This piece closes the front of a robot's forearm neck and carries the drive that rolls the wrist; 2000 are needed a year. Measure from the roll axis (y left, z up). The neck's face is 95 mm wide and runs from z −66 to 47, with M5 threads at (±32, 32) and (±39, −37), 5 mm dowels at (±40, −17), and an opening 66 mm wide from z −58 to −1, which narrows from there to 42 mm at z 30.5. In front sits a hollow gear: 60 mm spigot, 6 mm long, and eight M3 on a 74 mm circle. Its 27 mm input hub reaches 17.5 mm behind its flange and carries a 44-tooth wheel, module 1. A motor behind, with a 30 mm pilot and four M3 on a 46 mm circle, drives it by a 26-tooth pinion. A 20 mm cable tube turns in the middle, in a 20 × 26 × 4 seal; behind the seal a cable bush is pressed into the same bore, with a 26 mm spigot 3 mm long. To find the roll's zero, a sprung pin on the wrist drops into a V notch in the plate's front face at (−44.5, 0), 1 mm deep and 120 degrees wide. The gears run in grease for life; peak torque is 44 N m.

Gears that are never adjusted need their centres held by the metal itself. The distance is (26 + 44) / 2 = 35 mm, so both seats are cut in one piece, milled from 6061 block, with the motor's bore held to 0.05 mm from the gear's.

The plate is 10 mm thick and follows the neck's outline. Behind it a boss 18 mm deep and 55 mm wide passes the neck's 66 mm opening and holds the gears. Its top is a half round, which clears the opening's sloping sides by 3 mm. The wheel turns in a 49 mm room. The pinion's tips are 28 mm across, so it goes in through the motor's own 30 mm pilot bore, which is also its room. The two rooms overlap where the teeth mesh, and the tube's seal sits in the back wall. The gear and the motor are bedded in flange sealant. The two lowest of the gear's M3 threads break into the pinion's room, so their screws go in with thread lock, which seals them too, and the grease stays in.

One dowel hole is round and the other a slot, so the second pin only sets the angle.

The model, in CadQuery:

```python
"""A4 plate. It closes the arm housing's neck, and carries the A4 gear in front, the motor on a boss behind, and the spur gears between them.
A4 is the roll axis. Here x points left, y up and z forward; the neck's face is at z = 0, and the roll axis at x = 0, y = 35."""

import math
import cadquery as cq

ELBOW_OFFSET = 35
LEAD = 0.5
NECK_END = 123
GEAR_A4 = dict(steps=((68, 2, 18), (80, 18, 25), (60, 25, 31)), pcd=74, count=8, screw=3, hub_to=42.5)
MOTOR_150 = dict(pcd=46, screw=3, pilot=30)
MOTOR_PILOT_T = 2.5
TUBE_SEAL = (20, 26, 4)
PITCH = {3: 0.5, 4: 0.7, 5: 0.8, 6: 1, 8: 1.25, 10: 1.5, 12: 1.75}
CLEAR = {3: 3.4, 4: 4.5, 5: 5.5, 10: 11}
COUNTERBORE = {CLEAR[4]: 8, CLEAR[5]: 9.5}
FIT = 0.02  # how much wider the dowel hole and the slot are than their pins
A4_PLATE, A4_PLATE_Z, A4_PLATE_T, A4_PLATE_EDGE = (95, 113, 33), 25.5, 10, 1
A4_PLATE_SCREWS = [(side * y, z) for side in (1, -1) for y, z in ((32, 67), (39, -2))]
A4_PLATE_PINS, A4_PIN = [(40, 18), (-40, 18)], (5, 16)
SPUR_MODULE = 1
PINION_TEETH = 26
WHEEL_TEETH = 44
PINION_W = 7
PINION_HUB = (14, 6.5)
SPUR_CLEAR = 1
A4_BOSS_T, A4_BOSS_R, A4_BOSS_LOW, WHEEL_ROOM_D, TUBE_WAY = 18, 27.5, -20.5, 49, 22
GAUGES = dict(A4=dict(r=44.5, angle=180))  # where the pin's point lies about its axis
NOTCH_ANGLE = 120
NOTCH_DEEP = 1
NOTCH_RUN = (-2, 6)


def bored(z, y, d, deep):
    """What the mill takes out of a round seat, from z upward, or downward if deep is negative."""
    return cq.Workplane("XY", origin=(0, y, z)).circle(d / 2).extrude(deep)


def tapped(d, deep):
    """What drill and tap take out, downward from the origin. Threads are plain, at the major diameter."""
    core, floor = (d - PITCH[d]) / 2, -deep - 2 * PITCH[d]
    profile = [(0, 0), (d / 2, 0), (d / 2, -deep), (core, -deep), (core, floor), (0, floor - 0.6 * core)]
    return cq.Workplane("XZ").polyline(profile).close().revolve(360, (0, 0, 0), (0, 1, 0)).val()


A4_OUTPUT = NECK_END + A4_PLATE_T + GEAR_A4["steps"][1][2]
PINION_LONG = PINION_HUB[1] + PINION_W
A4_MOTOR_Z = ELBOW_OFFSET - SPUR_MODULE * (PINION_TEETH + WHEEL_TEETH) / 2
WHEEL_Z, PINION_Z = A4_OUTPUT - GEAR_A4["hub_to"] - NECK_END, MOTOR_PILOT_T + 0.5 - A4_BOSS_T  # where the spur gears begin
A4_PLATE_BORE_DEEP = GEAR_A4["steps"][2][2] - GEAR_A4["steps"][2][1] + 0.5
WHEEL_ROOM_Z = A4_PLATE_T - A4_PLATE_BORE_DEEP
WHEEL_ROOM_DEEP = WHEEL_ROOM_Z - WHEEL_Z + SPUR_CLEAR
TUBE_SEAL_DEEP = A4_BOSS_T + WHEEL_Z - SPUR_CLEAR - 1
PINION_ROOM_DEEP = A4_BOSS_T + PINION_Z + PINION_LONG + SPUR_CLEAR
A4_PIN_SLOT = (A4_PIN[0] + 1, A4_PIN[0] + FIT)  # the second pin only clocks the plate

plate = (
    cq.Workplane("XY")
    .moveTo(0, A4_PLATE_Z)
    .rect(*A4_PLATE[:2])
    .extrude(A4_PLATE_T)
    .edges("|Z")
    .fillet(A4_PLATE[2])
    .faces(">Z")
    .edges()
    .chamfer(A4_PLATE_EDGE)
)
boss = (
    cq.Workplane("XY")
    .moveTo(A4_BOSS_R, ELBOW_OFFSET)
    .threePointArc((0, ELBOW_OFFSET + A4_BOSS_R), (-A4_BOSS_R, ELBOW_OFFSET))
    .lineTo(-A4_BOSS_R, A4_BOSS_LOW)
    .lineTo(A4_BOSS_R, A4_BOSS_LOW)
    .close()
    .extrude(-A4_BOSS_T)
    .edges("|Z and <Y")
    .fillet(8)
)
plate = plate.union(boss)

# the gear's bore, the tube's seal, and the pinion's room, which is also the motor's seat
plate = (
    plate.cut(bored(A4_PLATE_T, ELBOW_OFFSET, GEAR_A4["steps"][2][0], -A4_PLATE_BORE_DEEP))
    .cut(bored(-A4_BOSS_T, ELBOW_OFFSET, TUBE_SEAL[1], TUBE_SEAL_DEEP))
    .cut(bored(-A4_BOSS_T, A4_MOTOR_Z, MOTOR_150["pilot"], PINION_ROOM_DEEP))
)
for side in (">Z", "<Z"):
    plate = plate.faces(side).edges("%CIRCLE").filter(lambda e: e.IsClosed()).chamfer(LEAD)

# the wheel's room and the tube's passage
plate = plate.cut(bored(WHEEL_ROOM_Z, ELBOW_OFFSET, WHEEL_ROOM_D, -WHEEL_ROOM_DEEP)).cut(
    bored(WHEEL_ROOM_Z - WHEEL_ROOM_DEEP, ELBOW_OFFSET, TUBE_WAY, -A4_BOSS_T - WHEEL_Z)
)

# the V notch, as a chamfer mill leaves it
wide = (NOTCH_DEEP + 0.5) * math.tan(math.radians(NOTCH_ANGLE / 2))
notch_x = GAUGES["A4"]["r"] * math.cos(math.radians(GAUGES["A4"]["angle"]))
vee = (
    cq.Workplane("YZ", origin=(notch_x - NOTCH_RUN[1], ELBOW_OFFSET, A4_PLATE_T))
    .polyline([(0, -NOTCH_DEEP), (wide, 0.5), (-wide, 0.5)])
    .close()
    .extrude(NOTCH_RUN[1] - NOTCH_RUN[0])
)
vee_end = (
    cq.Workplane("XZ", origin=(notch_x - NOTCH_RUN[0], ELBOW_OFFSET, A4_PLATE_T))
    .polyline([(0, -NOTCH_DEEP), (wide, 0.5), (0, 0.5)])
    .close()
    .revolve(360, (0, 0, 0), (0, 1, 0))
)
plate = plate.cut(vee.union(vee_end))

# screws and pins
plate = (
    plate.copyWorkplane(cq.Workplane("XY", origin=(0, 0, A4_PLATE_T)))
    .pushPoints(A4_PLATE_SCREWS)
    .cboreHole(CLEAR[5], COUNTERBORE[CLEAR[5]], 5.5)
    .pushPoints(A4_PLATE_PINS[:1])
    .hole(A4_PIN[0] + FIT)
    .pushPoints(A4_PLATE_PINS[1:])
    .slot2D(*A4_PIN_SLOT)
    .cutBlind(-A4_PLATE_T)
)

gear_tap = tapped(GEAR_A4["screw"], A4_PLATE_T + 1.2)
gear_taps = (
    cq.Workplane("XY", origin=(0, ELBOW_OFFSET, A4_PLATE_T))
    .polarArray(GEAR_A4["pcd"] / 2, 22.5, 360, GEAR_A4["count"])
    .eachpoint(lambda loc: gear_tap.moved(loc), True)
)
motor_tap = tapped(MOTOR_150["screw"], 7)
motor_taps = (
    cq.Workplane(cq.Plane((0, A4_MOTOR_Z, -A4_BOSS_T), (1, 0, 0), (0, 0, -1)))
    .polarArray(MOTOR_150["pcd"] / 2, 45, 360, 4)
    .eachpoint(lambda loc: motor_tap.moved(loc), True)
)

result = plate.cut(gear_taps).cut(motor_taps)
```
